Beside each palletizing arm a spare gripper of about 9 kg waits on a shelf, which hangs from the lower end of a single 30 mm square steel post. Take the post's centre as zero. A second 30 mm square tube runs from the post toward −x, its underside level with the post's end. The gripper's flat foot covers x from 35 to 198 mm and y from −265 to −115 mm, with the weight near x 98, y −190. Its jaws hang below the foot on both sides: at the shelf's height the fixed one stands at x 233, with ribs that reach in to x 163 at y −70 to −60 and −320 to −310, and the sliding one, when open, reaches in to x −74 with its ribs. A 12 mm round bar, 140 mm long, is to be fixed along the front from x 18 to 158 mm, at y −272 to keep the gripper from slipping off. It is lifted on and off by hand, in a hall that is wiped down wet; 48 shelves are needed a year.

The load stands diagonally off its only support, so the shelf is a cantilever and wants its material between the foot and the post. A flat plate does that without folds: 6 mm stainless 304, laser-cut and welded under the post's end.

It runs 22 mm past the post's centre on two sides, which leaves at least 5 mm for the weld on three sides of the post, even at the plate's rounded corner. On the fourth the second tube covers the ledge; there the plate's edge is welded to that tube's underside. At the other end it carries the foot over 140 of its 150 mm. A sloping edge joins the two and drops the corner that carries nothing.

Measured square to the line from post to load, the plate is 78 mm wide at the post's corner. There the weight, 88 N at 194 mm, gives 17 Nm on 78 × 6² / 6 = 468 mm³, or 37 MPa, and the end sinks about a millimetre. A 70 mm hole lies under the foot. The front edge reaches y −275, under the retaining bar.

The gripper must be parked with its jaw open. The jaw's ribs then clear the plate's edge by 52 mm; closed by 69 mm, to a case's width, they strike the plate and the gripper does not sit down. The fixed jaw's ribs pass the plate's sloping edge by 17 mm.

Hands lift the gripper and wipe the shelf here, and square corners and sharp laser-cut edges would cut them. All the plate's corners are therefore rounded to 10 mm, and all its edges broken by 0.3 mm, the hole's too. Under the second tube the weld fills the broken edge.

The part in OpenSCAD (millimetres):

```openscad
// Tool rest.
// The shelf under the parked gripper. The post's centre, the brief's zero,
// lies at x 372, y 1362 here; the gripper stands on z = 6.

$fn = 96;

EDGE_BREAK = 0.3;   // on the cut edges that a hand meets
CLAMP_BACK = 100;   // how far the gripper's foot reaches from its axis toward +x
TRAY_POSTS = 372;   // x of the post's centre
TRAY_FRONT = 1362;  // y of the post's centre
PARKED = [470, 1172];  // the gripper's axis

thickness = 6;
corner_r = 10;  // hands lift and wipe here
bore_d = 70;
eps = 0.01;

x = PARKED[0];
y = PARKED[1];

// The shelf's outline with round corners, drawn in by inset
module outline(inset = 0) {
    offset(r = corner_r - inset)
        offset(delta = -corner_r)
            polygon([
                [TRAY_POSTS - 22, TRAY_FRONT + 22],
                [TRAY_POSTS - 22, y - 85],
                [x + CLAMP_BACK, y - 85],
                [x + CLAMP_BACK, y + 70],
                [TRAY_POSTS + 22, TRAY_FRONT + 22]
            ]);
}

// The convex shelf, its top and bottom edges broken
module shelf() {
    hull() {
        linear_extrude(thickness)
            outline(EDGE_BREAK);
        translate([0, 0, EDGE_BREAK])
            linear_extrude(thickness - 2 * EDGE_BREAK)
                outline();
    }
}

// Cutter for a through bore with both rims broken
module bore_through(d) {
    r = d / 2;
    rim = r + EDGE_BREAK + eps;
    rotate_extrude()
        polygon([
            [0, -eps],
            [rim, -eps],
            [r, EDGE_BREAK],
            [r, thickness - EDGE_BREAK],
            [rim, thickness + eps],
            [0, thickness + eps]
        ]);
}

module tool_rest() {
    difference() {
        shelf();
        translate([x - 15, y - 10, 0])
            bore_through(bore_d);
    }
}

tool_rest();
```
